On each lift motor a carbon rotor lies flat on the motor's top, and four M4 cap screws go down through its hub. We want a plate between screw heads and hub, since carbon laminate crushes under small heads.

Centre everything on the motor's axis. The hub is 66 across and 11 thick, with a 10.1 bore. The screws sit on a 23 mm circle in 4.3 holes; their heads are 7 across. They are 20 long, and the motor's threads are 9 deep.

The rotor pulls upward with up to 165 N and takes 6.5 N·m, at up to 4,000 rpm, so the plate must be balanced. Rain and sun reach it. Four per aircraft make 240 a year.

A round disc with evenly spaced holes is balanced by its shape, and flat sheet is all it needs. I cut it by laser from 2 mm aluminium 6061-T6, tumble the edges and anodise it black.

At 33 mm across, it carries the 7 mm heads fully, with 1.5 mm of metal outside them. It touches about 717 mm² of hub, but 2 mm of plate spreads each head's load at 45° at best, to a circle 11 mm across. The four circles cover about 315 mm² of hub, while four bare heads would have 96, so the clamping pressure falls about threefold at best.

The thickness also suits the screws. Through 2 mm of plate and 11 mm of hub, 7 mm remain in the motor's 9 mm threads, and the tips do not touch bottom.

The screw holes are 4.3 mm, like the hub's. There is a 6 mm hole in the centre.

CAD program (CadQuery, mm):

```python
"""Clamp plate."""

import math
import cadquery as cq

ROTOR_BOLTS = 23
CLAMP_D = 33
CLAMP_T = 2


def grid(dx, dy):
    return [(i * dx / 2, j * dy / 2) for i in (-1, 1) for j in (-1, 1)]


def ring(d):
    """Four places on a bolt circle."""
    return grid(d / math.sqrt(2), d / math.sqrt(2))


def make_clamp_plate():
    return (
        cq.Workplane("XY")
        .circle(CLAMP_D / 2)
        .circle(6 / 2)
        .pushPoints(ring(ROTOR_BOLTS))
        .circle(4.3 / 2)
        .extrude(CLAMP_T)
    )


result = make_clamp_plate()
```
